A drone's flight controller senses motion, so it must sit apart from the frame's vibration. This part carries it on four rubber mounts.

From the middle of the part:
- mounts with M3 threads stand at (±52, ±48), 15 mm above the frame's deck;
- the controller is 80 x 50 mm, weighs 90 g and is taped down centrally, with sockets along its long sides;
- four signal leads, 4 mm thick, come out of those sockets and go down at (±21, ±43) to a hole in the deck, and a 3 mm data cable at (-7, -43);
- other units leave free space from x = -106 to +115 mm.

It lies under a canopy, dry but exposed to damp air. We make 60 aircraft a year, with one each.

A flat plate does everything here, so there are no bends: 1.2 mm 5052-H32 sheet, laser-cut, tumbled and anodised. With only 90 g to carry, stiffness between the mounts is enough at that thickness.

The plate is 124 x 116 mm with 10 mm corner radii, which leaves 10 mm from each mount's centre to the edges. The holes are 3.4 mm for M3 screws.

The leads decide the rest. Each has to turn down close beside the controller, and if it went round the plate's edge it would be longer and could pull on the soft mounts. Two slots, 70 x 18 mm, lie along the controller's long sides at y = ±43. They take all five leads with room to move, so these hang loose and carry little vibration across. The slots begin 34 mm from the middle and the controller ends at 25 mm, so the tape keeps its full area. Tumbling takes the burrs off edges that the leads may touch.

The model, in CadQuery:

```python
"""Controller tray."""

import cadquery as cq

SHEET = 1.2  # the plate's thickness
TRAY_L = 124
TRAY_W = 116
DAMPER_AT = (52, 48)
BOTH = (-1, 1)


def corners(x, y):
    return [(i * x, j * y) for i in BOTH for j in BOTH]


def rounds(d, spots):
    """Round holes through the plate."""
    return cq.Workplane("XY").pushPoints(spots).circle(d / 2).extrude(SHEET)


result = (
    cq.Workplane("XY")
    .rect(TRAY_L, TRAY_W)
    .extrude(SHEET)
    .edges("|Z")
    .fillet(10)
    .cut(rounds(3.4, corners(*DAMPER_AT)))
    .cut(
        cq.Workplane("XY")
        .pushPoints([(0, s * 43) for s in BOTH])
        .slot2D(70, 18)
        .extrude(SHEET)
    )
)
```
